- Half of a plug-in power contact: two of these, mirrored, grip a live copper bar when a motor starter is pushed into its cabinet.
- 7,200 a year.
- Datum: the starter's back face and the bar's middle plane. The bar is 6 mm thick, stands edge on, and starts 64 mm behind the face; contact is wanted 13 mm further on.
- It may stand up to 3.5 mm to either side.
- The pair's tails lie together in an insulating base, in a groove 4.5 mm wide, under a lid that leaves 16.2 mm of height. One M5 screw, 17 mm from the face, clamps them with a cable lug. From 28.7 mm on the base opens to 26 mm wide.
- The pair enters through a port 26 mm wide and 24 mm high, 49 mm from the face.
- Each finger presses with about 25 N and carries its share of 43 A.
- With the starter drawn 35 mm, the tips must clear the bar.

Each finger is conductor and spring in one, so I use phosphor bronze strip, 16 x 2 mm, silver plated for a low contact resistance. At this volume a progressive die pays.

- The flat tail ends in a jog 9 mm outward. Its shoulder bears on the base when the starter is pushed in.
- From there the finger closes in on the bar and touches it with a rounded bend 75 mm from the starter's face. That is 11 mm past the bar's front edge, 2 mm short of the place wanted, but on the flat of the bar, whose edges are rounded by only 1 mm. Free, it stands 1.5 mm further in. With its jog the finger is as soft as a straight strip 60 mm long: 3 x 110,000 x 10.7 x 1.5 / 60³ = 25 N. At the screw hole, 58 mm from the contact, that is 25 x 58 / 7 = 207 MPa.
- To touch at the place wanted, the rounded bend and the tip must move 2 mm further from the face. The finger is then as soft as 62.5 mm of straight strip, and must stand 1.7 mm further in when free: 3 x 110,000 x 10.7 x 1.7 / 62.5³ = 25 N. Its tips still find a bar that is 3.6 mm off, and stand 11 mm clear when drawn.
- A slit 40 mm long makes two legs, so each finger touches at two points.
- The flared tips open to about 13.8 mm when free, and so find a bar that is 3.9 mm off. Drawn 35 mm, they stand 13 mm clear.
- The pair carries 43 A through 42 mm² at the screw, about 1 A/mm².

The model, in CadQuery:

```python
"""Stab finger, as it sits on the bar. The die closes the jog's outer bend by about 2 degrees more, so that the free finger stands 1.5 mm further in."""

import cadquery as cq

CLEAR = {3: 3.4, 4: 4.5, 5: 5.5, 6: 6.6, 8: 9, 10: 11, 12: 13.5}  # clearance holes, ISO 273
STAB_T, STAB_H, STAB_R = 2, 16, 6
STAB_LINE = [(1, 11), (1, 29), (10, 34), (3.65, 77), (9.5, 85)]  # middle line of a finger
STAB_SCREW_Y = 17
STAB_SLIT = 40


def folded(line, t, height, r=None):
    """A strip t thick, folded along its middle line with inside radius r (one thickness if left out)."""
    r, points = r or t, [cq.Vector(*p) for p in line]
    ways = [(b - a).normalized() for a, b in zip(points, points[1:])]
    normals = [cq.Vector(-w.y, w.x) for w in ways]
    mitres = [normals[0], *((a + b) * (1 / (1 + a.dot(b))) for a, b in zip(normals, normals[1:])), normals[-1]]
    left, right = ([p + m * (side * t / 2) for p, m in zip(points, mitres)] for side in (1, -1))
    strip = cq.Workplane("XY").polyline(right + left[::-1]).close().extrude(height / 2, both=True)
    for k in range(1, len(points) - 1):
        inner, outer = (left, right) if ways[k - 1].cross(ways[k]).z > 0 else (right, left)
        strip = strip.edges("|Z").edges(cq.NearestToPointSelector(inner[k].toTuple())).fillet(r)
        strip = strip.edges("|Z").edges(cq.NearestToPointSelector(outer[k].toTuple())).fillet(r + t)
    return strip


line = STAB_LINE
height = STAB_H

finger = folded(line, STAB_T, height, STAB_R)

# two legs, two points of contact
slit = (
    cq.Workplane("XY")
    .box(15, 2 * STAB_SLIT, STAB_T)
    .edges("|X")
    .fillet(0.9)
    .translate((7.5, line[-1][1], 0))
)
finger = finger.cut(slit)

screw_hole = cq.Workplane("YZ", origin=(0, STAB_SCREW_Y, 0)).circle(CLEAR[5] / 2).extrude(4, both=True)
finger = finger.cut(screw_hole)

result = finger
```
